This panel closes the back of a bench instrument, holds its connections and lets cooling air through for about 90 W. Positions are (across, height above the bench) in mm, across from the middle and positive to the right as seen from the instrument's front. The hood around it is 317 wide inside, from 19.5 to 348.5 high, corner radius 24.5. Threads to fix to: M3 at (±45, 34) and (±100, 102), M4 at (±147, 285).

It takes an 80 mm fan centred at (65, 270) with holes 71.5 apart; a USB type B socket on a board behind, at (-97, 122); a snap-in rocker switch with a 19.1 x 12.9 body at (-105, 160); and a power socket with an M8 thread at (-55, 160). A shipping bracket is stored on the outside with M3 screws at (-25, 187), (65, 187) and (90, 206.5). Below height 105 lies a dark chamber that must get no vents. One per instrument, 1,000 a year.

A sheet with this many cut-outs suits laser cutting and folding: 1.5 mm steel DC01, powder coated because it is seen. The outline stays 0.6 mm inside the hood, and 14 mm flanges at the sides and top stiffen it.

Air passes through slots of 30 x 4 mm at 7 mm pitch, too narrow for a finger. Each opens 117 mm². The fan has 18 (2,100 mm²), but its hub, arm and frame cover about 660 mm² of them and leave 1,440 mm² free. Three columns on the other side hold 27 inlets (3,150 mm²), so the intake is not the tighter end. All lie at 240 mm or higher, well clear of the chamber. Inlets and fan share this panel, 57 mm apart at the nearest, so the air crosses the back of the case and nothing leads it to the front; the temperature there is still to be measured at full load.

The switch gets 19.4 x 13.2 mm, the power socket 8.2 mm, and the USB socket 14 x 13 mm, since its place depends on the board. The switch's cut-out is 0.3 mm larger than its body, because powder coat of about 0.07 mm on each edge takes 0.14 mm: with only 0.1 mm the switch would not go in, and 0.3 mm leaves it 0.16 mm of play. The stored bracket screws into clinch nuts in 4.2 mm holes, because 1.5 mm of sheet is too thin for a sound M3 thread.

CAD program (CadQuery, mm):

```python
"""Rear panel: x across, y up from the bench, z into the case from the outer face."""

import math

import cadquery as cq

CLINCH = {3: (4.2, 6.3, 1.5), 4: (5.4, 7.9, 2)}  # shank, body, height
WIDTH, BOTTOM, TOP, CORNER = 320, 18, 350, 26
SHEET = 1.5
BRACE_ZS = (60, 300)
BRACE_EAR = 30
BRACE_SCREW = (147, BRACE_ZS[1] - BRACE_EAR / 2)
LOCK_HOLES = [(-45, 67), (45, 67), (70, 86.5)]
LOCK_STOWED = (20, 120)
DECK_Z, DECK_T = 99, 6
DECK_TOP = DECK_Z + DECK_T
BRACE_HOLES = [(s * BRACE_SCREW[0], BRACE_SCREW[1]) for s in (-1, 1)]
STANDOFF = 10
FAN_AT = (65, 270)
FAN_PITCH = 71.5
JACK_AT = (-55, 160)
SWITCH_AT = (-105, 160)
VENT = (30, 4)
PANEL_LOW, PANEL_HIGH = [(x, 34) for x in (-45, 45)], [(x, DECK_Z + DECK_T / 2) for x in (-100, 100)]
BOARD_T = 1.6
BOARD_AT = cq.Vector(-83, 115, DECK_TOP + STANDOFF)
USB_X = -14
STOW_HOLES = [(x + LOCK_STOWED[0], y + LOCK_STOWED[1]) for x, y in LOCK_HOLES]


def span(size, middle=0):
    return middle - size / 2, middle + size / 2


def square(pitch, x=0, y=0):
    return [(u, v) for u in span(pitch, x) for v in span(pitch, y)]


def flange(start, end, height):
    """Folds the sheet up on the left of an edge, at an inside radius of one thickness."""
    along = cq.Vector(*end) - cq.Vector(*start)
    left = cq.Vector(0, 0, 1).cross(along)
    inner, outer, c = SHEET, 2 * SHEET, math.sqrt(0.5)
    return (
        cq.Workplane(cq.Plane(origin=(*start, 0), xDir=left, normal=along))
        .moveTo(0, 0)
        .threePointArc((outer * c, outer - outer * c), (outer, outer))
        .lineTo(outer, height)
        .lineTo(inner, height)
        .lineTo(inner, outer)
        .threePointArc((inner * c, outer - inner * c), (0, SHEET))
        .close()
        .extrude(along.Length)
    )


def panel(lip):
    """A sheet that fills the hood, with flanges at the sides and the top."""
    inset = SHEET + 0.6
    x, y, (x0, y0, y1) = WIDTH / 2 - inset - 2 * SHEET, TOP - inset - 2 * SHEET, (WIDTH / 2 - CORNER - 3, BOTTOM + CORNER + 3, TOP - CORNER - 3)
    body = (
        cq.Workplane("XY")
        .moveTo(0, (BOTTOM + TOP) / 2)
        .rect(WIDTH - 2 * inset, TOP - BOTTOM - 2 * inset)
        .extrude(SHEET)
        .edges("|Z")
        .fillet(CORNER - inset)
    )
    for start, end in (((-x, y0), (-x, y1)), ((-x0, y), (x0, y)), ((x, y1), (x, y0))):
        along = cq.Vector(*end) - cq.Vector(*start)
        length = along.Length
        edge = cq.Plane(origin=(*start, 0), xDir=along, normal=(0, 0, 1))
        strip = cq.Workplane(edge).moveTo(length / 2, 5).rect(length + 4, 10).extrude(SHEET)
        body = body.cut(strip)
        for u in (-1, length + 1):  # bend reliefs
            relief = cq.Workplane(edge).moveTo(u, 0).rect(2, 4).extrude(SHEET).edges("|Z").fillet(0.9)
            body = body.cut(relief)
        body = body.union(flange(start, end, lip))
    return body


FAN_VENTS = [(FAN_AT[0] + x, FAN_AT[1] + 7 * k) for x in (-16.5, 16.5) for k in range(-4, 5)]
INLET_VENTS = [(x, FAN_AT[1] + 7 * k) for x in (-113, -80, -47) for k in range(-4, 5)]
USB_AT, USB_SIZE, SWITCH_SIZE = (BOARD_AT.x + USB_X, BOARD_AT.z + BOARD_T + 5.5), (14, 13), (19.4, 13.2)  # the switch's with room for powder coat

cutouts = (
    cq.Workplane("XY")
    .pushPoints(FAN_VENTS + INLET_VENTS)
    .slot2D(*VENT)
    .pushPoints([USB_AT])
    .rect(*USB_SIZE)
    .pushPoints([SWITCH_AT])
    .rect(*SWITCH_SIZE)
    .extrude(SHEET)
)
part = panel(14).cut(cutouts)

for d, points in (
    (8.2, [JACK_AT]),
    (4, PANEL_LOW + PANEL_HIGH),
    (5.5, BRACE_HOLES),
    (CLINCH[3][0], STOW_HOLES),
    (5.3, square(FAN_PITCH, *FAN_AT)),
):
    part = part.cut(cq.Workplane("XY").pushPoints(points).circle(d / 2).extrude(SHEET))

result = part
```
